Behind a 72 x 48 mm window in a robot's 2 mm aluminium door, this piece holds two copper charging contacts apart and insulates them from the door, at 48 V and 50 A. Each contact is 26 mm wide and 38 mm high, centred 18 mm to the left or right of the window's middle, and is clamped to a cable lug behind by two M4 screws 18 mm apart, one above the other, inside brass sleeves 8 mm in diameter and 10 mm long. M5 screws come through the door at 88 x 44 mm about the same middle, the dock presses on the contacts with 100 N in all, and 300 are wanted yearly.

The block must insulate, hold threads and stay flat under the dock's push. Acetal does all three and absorbs hardly any water. Sheet sold as 10 mm usually runs thicker, so I have it planed to 9.5 mm first, then laser-cut, drill and tap it.

At 104 x 62 mm it overlaps the window by 16 mm at the sides and 7 mm above and below, which leaves room for the M5 screws beside the window. The dock pushes the block away from the door, so these four screws carry the 100 N, about 25 N each. The contacts stand 10 mm apart and 5 mm clear of the window's edge.

The thickness is 9.5 mm, deliberately 0.5 mm less than the sleeves' length. Contact, sleeve and lug are thus clamped metal to metal. If the plastic were in the clamped stack, it would creep, and the joint would loosen and heat up at 50 A. The four sleeve holes are 8.2 mm, and four M5 threads run through the full thickness.

The model, in build123d:

```python
"""Charge block."""

from build123d import *

CHARGE_BLOCK = (104, 62, 9.5)
CHARGE_PITCH = (88, 44)
CONTACT_X = 18
CONTACT_PITCH = 18
SPACER_HOLE = 8.2
SIDES = (-1, 1)  # both ways from the middle
BELOW = (Align.CENTER, Align.CENTER, Align.MAX)


def corners(pitch, z=0):
    return [Pos(i * pitch[0] / 2, j * pitch[1] / 2, z) for i in SIDES for j in SIDES]


def pair(pitch, z=0):
    return [Pos(i * pitch / 2, 0, z) for i in SIDES]


def on(frames, places):
    """Each of the places in each of the frames."""
    return [frame * place for frame in frames for place in places]


def drill(places, d, depth):
    """Holes in the piece at hand, each down the z axis of its place."""
    with Locations(*places):
        Cylinder(d / 2, depth, align=BELOW, mode=Mode.SUBTRACT)


CONTACTS = [Pos(side * CONTACT_X, 0) * Rot(0, 0, 90) for side in SIDES]

with BuildPart() as block:
    with BuildSketch():
        RectangleRounded(*CHARGE_BLOCK[:2], 4)
    extrude(amount=-CHARGE_BLOCK[2])
    drill(corners(CHARGE_PITCH), 5, CHARGE_BLOCK[2])
    drill(on(CONTACTS, pair(CONTACT_PITCH)), SPACER_HOLE, CHARGE_BLOCK[2])

result = block.part
```
